In a benchtop fume enclosure, air rises through a flat carbon cassette clamped between ceiling and fan deck. Design the cassette's lower body. Heights start at its underside; everything is centred on it.

- It holds a bonded carbon bed, 272 x 472 x 38 mm, 2.35 kg. No air may bypass the bed.
- At 125 m³/h, air stays 0.1 s or more in the bed above the openings.
- Below lies a foam gasket, 270 x 470 mm outside and 240 x 440 mm inside, then the ceiling's 3 x 3 windows: 74.7 x 141.3 mm, pitch 82.7 x 149.3 mm.
- A cover plate, open like the gasket, sits at 51.2 mm. Its downturned rim measures 277.6 x 477.6 mm inside. Above it, air leaves through a central 134 mm eye.
- Clamping on the cover squeezes the gasket from 6 to 3.8 mm. The carbon must not carry this force.
- Rails 278 mm apart flank the long sides up to 21 mm.
- Solvent vapour, 15 to 35 °C.
- 400 a year, without moulds or hard press tools.

The tray must hold the carbon, pass the air and carry the clamping force around the bed. An open pan does all three. It is laser-cut and folded from 1.2 mm galvanised steel, which needs no press tool and no paint.

Its four walls are 51.2 mm high, so the cover rests on their rims and the force reaches the gasket through them and the floor's edge. The bed ends 12 mm below the rims, which keeps the cover off and lets air flow sideways to the eye.

Nine windows match those in the ceiling, so the 8 mm ribs under the bed block no further area. They total 0.095 m²: 0.095 x 0.038 / 0.0347 = 0.10 s.

Outside, the pan measures 275.2 x 475.2 mm. That leaves 1.2 mm to the cover's rim and 0.4 mm around the bed, both filled with sealant, as are the open corner seams. The tight bends leave 270.4 x 470.4 mm of flat underside, just enough for the whole gasket.

CAD program (FreeCAD, mm):

```python
"""Filter tray."""

import FreeCAD as App
import Part
from FreeCAD import Vector

SHEET = 1.21
RELIEF, SEAM = 0.6, 0.5  # gaps at the folded corners, which sealant fills
FILTER_L = 280
FILTER_W = 480
WINDOW_RIB = 8
GLUE = 1.2
GASKET_W = 15
GASKET_SET = 3.8
OPEN_L, OPEN_W = FILTER_L - 2 * (GASKET_W + 5), FILTER_W - 2 * (GASKET_W + 5)  # within the gaskets
POST_H = 60
FILTER_H = POST_H - 2 * GASKET_SET


def trough(width, depth, height, radius):
    """A block along Y, with its two long lower edges rounded."""
    block = Part.makeBox(width, depth, height, Vector(-width / 2, -depth / 2, 0))
    edges = [e for e in block.Edges if abs(e.CenterOfMass.z) < 1e-6 and abs(e.CenterOfMass.x) > 1e-6]
    return block.makeFillet(radius, edges)


def channel(width, height, depth, t=SHEET):
    """A sheet along Y with two walls folded up."""
    radius = round(t, 1)  # inside the bend
    inside = trough(width - 2 * t, depth, height - t, radius).translated(Vector(0, 0, t))
    return trough(width, depth, height, radius + t).cut(inside)


def pan(length, width, height, t=SHEET):
    """A sheet with four walls folded up; the side walls close over the end walls."""
    bend = t + round(t, 1)
    foot = bend + RELIEF
    ends = channel(length, height, width - 2 * bend, t)
    sides = channel(width, height, length - 2 * bend, t).rotated(Vector(0, 0, 0), Vector(0, 0, 1), 90)
    walls = []
    for y in (-width / 2, width / 2 - t):
        walls.append(Part.makeBox(length, t, height - foot, Vector(-length / 2, y, foot)))
    end_w = width - 2 * (t + SEAM)
    for x in (-length / 2, length / 2 - t):
        walls.append(Part.makeBox(t, end_w, height - foot, Vector(x, -end_w / 2, foot)))
    return ends.multiFuse([sides] + walls).removeSplitter()


def filter_windows():
    length, width = (OPEN_L - 2 * WINDOW_RIB) / 3, (OPEN_W - 2 * WINDOW_RIB) / 3
    window = Part.makeBox(length, width, SHEET, Vector(-length / 2, -width / 2, 0))
    window = window.makeFillet(5, [e for e in window.Edges if abs(e.Length - SHEET) < 1e-6])
    return [
        window.translated(Vector(i * (length + WINDOW_RIB), j * (width + WINDOW_RIB), 0))
        for i in (-1, 0, 1)
        for j in (-1, 0, 1)
    ]


TRAY_L, TRAY_W = FILTER_L - 2 * (SHEET + GLUE), FILTER_W - 2 * (SHEET + GLUE)  # the filter tray, inside its cover

tray = pan(TRAY_L, TRAY_W, FILTER_H - SHEET)
tray = tray.cut(filter_windows())

result = tray
Part.show(result)
```
